Under each corner of a lifting deck stands a small scissor, and this part fixes its lower end to the robot's 4 mm steel floor plate. The scissor's pins run in two upright steel side plates, each 175 mm long and 8 mm thick, that stand on the floor plate with their inner faces 54 mm apart; the part joins them. Measured from their outer end, the floor plate has 9 mm holes at 15 and 159 mm, 15 mm either side of the centreline, and can be reached only from below. A 28 mm push rod slides lengthwise between the side plates, its axis 23 mm above the floor plate. It can thrust with 10 kN along the floor, while up to 6 kN presses down. Yearly need: 800.

The push rod decides the thickness. Its underside runs 23 − 14 = 9 mm above the floor plate, so I use an 8 mm bar and keep 1 mm of clearance.

The bar is a plain rectangle, 54 x 175 mm, laser-cut from S355. It fills the gap between the side plates and is welded to both, so it also sets their spacing. The side plates stand on the floor themselves and take the downward load directly.

Four M8 threads match the floor plate's holes. They are tapped in the bar because a spanner can't get in from above, and 8 mm of thread equals the screw's diameter. The full 10 kN thrust comes to 2.5 kN per screw. The 9 mm holes leave some play to line the scissor up before tightening.

Zinc plating follows welding; unlike paint, it is thin enough for the side plates in which the pins run.

CAD program (OpenSCAD, mm):

```openscad
// Lift foot. y runs outward from the robot's middle, so the outer end lies at y = 515; z = 0 is the top of the floor plate.

$fn = 96;

HEAD_W = 70;
HEAD_Y = [301, 515];
CHEEK_T = 8;
CHEEK_Y = 340;
FOOT_T = 8;
FOOT_SCREWS = [for (x = [-15, 15], y = [356, 500]) [x, y]];  // tightened from below once the deck has lined the four lifts up

BAR_HALF = HEAD_W / 2 - CHEEK_T;
eps = 0.01;

difference() {
    translate([-BAR_HALF, CHEEK_Y, 0])
        cube([2 * BAR_HALF, HEAD_Y[1] - CHEEK_Y, FOOT_T]);

    for (p = FOOT_SCREWS)
        translate([p[0], p[1], -eps])
            cylinder(d = 8, h = FOOT_T + 2 * eps);
}
```
